Straps carry a patient's leg between two rails. At each rail a strap passes over a half-round saddle, and a hand lever must lock it there and let it go again.

From the axis of the lever's pin:

- the saddle's axis lies 21 mm below, and its radius is 12.5 mm;
- the pin is steel, 4 mm in diameter, held in two cheeks 39 mm apart;
- the strap is webbing, 30 mm wide and 1.5 mm thick;
- the strap pulls toward the leg with up to 135 N, if the whole leg hangs on one strap;
- a shut lever must not open under that pull, and a weak hand must be able to lift it;
- it opens upward; shut, it points away from the leg and must not catch on bedding.

Six go into each machine, 12,000 a year.

The grip comes from a cam that the strap itself draws shut. Five teeth stand on an arc about the saddle's axis, 6° apart. The first lies 6° on the leg's side of the centre line, the second on it, and the other three outside. The strap's pull draws the outer teeth toward the centre, where they bite harder, so the load keeps the lever shut as long as the teeth hold the webbing.

Only the first tooth is past centre. With all five squeezed alike, the webbing's pressure pushes the lever open on a mean arm of 2.2 mm, and its drag pulls the lever shut on one of 7.1 mm. The teeth therefore need a friction of 2.2 / 7.1 = 0.31 on the webbing. Smooth acetal can't be counted on for that; the teeth must reach it by sinking into the weave. A moulded lever has to show this on the webbing at 135 N before any goes into a machine.

The tooth tips are drawn 1.05 mm from the saddle. The webbing lifts the lever by the 0.1 mm that its 4.2 mm hole leaves over the 4 mm pin, so the tips stop at 1.15 mm and squeeze the 1.5 mm webbing by 23 %. The teeth are 0.8 mm high.

A width of 38 mm covers the strap and leaves 0.5 mm at each cheek. The leaf is 2.2 mm thick at its root and 2.5 mm at its end, and reaches 22 mm from the pin for the finger; it droops by 3° and has a rounded end, so that bedding slides over it.

Acetal runs on the steel pin without grease. The lever is moulded in one piece, and two slides meet in the 4.2 mm pin hole.

The model, in CadQuery:

```python
"""Clip lever. A cam buckle's lever. Shut, and with its play on the pin taken up, it squeezes the strap by 23 %; the strap's pull draws the outer teeth in. Y points away from the leg."""

import math
import cadquery as cq


def sin(degrees):
    return math.sin(math.radians(degrees))


def cos(degrees):
    return math.cos(math.radians(degrees))


def tan(degrees):
    return math.tan(math.radians(degrees))


CLIP_R = 12.5
CLIP_PIN_Z = 21
LEVER_W, LEVER_REACH, LEVER_DROOP = 38, 22, 3
TEETH, TOOTH_FIRST, TOOTH_PITCH, TOOTH_H, BITE = 5, -6, 6, 0.8, 0.45  # the lever's teeth, in degrees round the rail; the first passes centre as it shuts
STRAP_T = 1.5

barrel, leaf, tips = 3.8, 2.5, CLIP_R + STRAP_T - BITE
spots = [(tips if k % 2 else tips + TOOTH_H, TOOTH_FIRST + (k - 1) * TOOTH_PITCH / 2) for k in range(2 * TEETH + 1)]
teeth = [(radius * sin(angle), radius * cos(angle) - CLIP_PIN_Z) for radius, angle in spots]
tip = barrel - LEVER_REACH * tan(LEVER_DROOP)
profile = [(teeth[0][0] - 0.2, 0), *teeth, (teeth[-1][0] + 0.2, barrel - leaf), (LEVER_REACH, tip - leaf), (LEVER_REACH, tip), (0, barrel)]

pin_hole = cq.Workplane("YZ").circle(4.2 / 2).extrude(LEVER_W / 2, both=True)
outline = cq.Workplane("XY").center(0, LEVER_REACH - 35.1).cylinder(30, 35)
lever = (
    cq.Workplane("YZ")
    .circle(barrel)
    .extrude(LEVER_W / 2, both=True)
    .union(cq.Workplane("YZ").polyline(profile).close().extrude(LEVER_W / 2, both=True))
    .cut(pin_hole)
    .intersect(outline)
)

result = lever
```
